An 810 kg robot is rolled into place on castors, and this upright part carries the bracket of one of them. Heights are from the floor, widths from the part's centreline. Behind it is a steel beam, from 33 to 122 mm high. Its corners are rounded to 12.7 mm, so its vertical face is flat from 46 to 109 mm. Two ribs stand on that beam at ±45 mm and back the part up to 292 mm. In front, a bracket 170 mm wide slides 24 mm up and down on four M12 bolts, at ±69 mm and 165 and 243 mm high. A jack's steel nut block, 44 mm wide, sits on the centreline from 190 to 209 mm. Over a bump a castor presses up with 4 kN, as much as 90 mm ahead of the part. Yearly need: 120.

Beam, ribs and nut block all join this part permanently, so it is weldable mild steel, cut by laser and then drilled and tapped.

The load tips the bracket by at most 4 kN x 0.09 m = 0.36 kN m. Over the 78 mm between the bolt rows, that pulls about 2.3 kN on each of two bolts. The plate is 12.7 mm thick, which gives an M12 thread its own diameter in length. The bolts go in from the front, and nobody has to hold a nut behind the plate among the ribs.

It is as wide as the bracket, 170 mm, and leaves 16 mm from each bolt's centre to the side. It reaches from 85 to 306 mm above the floor. At the bottom it laps the beam by 37 mm. The lowest 24 mm of that lie on the beam's flat face and give the welds at the sides their length; another weld runs along the whole lower edge. At the top it covers the ribs with 14 mm to spare.

CAD program (FreeCAD, mm):

```python
"""Stand plate, drawn lying down: y is the height from the floor, and z runs from the beam's face to the front."""

import FreeCAD as App
import Part
from FreeCAD import Vector

PLATE_13 = 12.7


def grid(xs, ys):
    return [(x, y) for x in xs for y in ys]


BRACKET_WIDE = 170
STAND_Z = (85, 306)
BRACKET_BOLTS = grid((-69, 69), (165, 243))

plate = Part.makeBox(BRACKET_WIDE, STAND_Z[1] - STAND_Z[0], PLATE_13, Vector(-BRACKET_WIDE / 2, STAND_Z[0], 0))
corners = [e for e in plate.Edges if abs(e.BoundBox.ZLength - PLATE_13) < 0.01]
plate = plate.makeFillet(3, corners)
plate = plate.cut([Part.makeCylinder(12 / 2, PLATE_13, Vector(x, y, 0)) for x, y in BRACKET_BOLTS])

result = plate
Part.show(result)
```
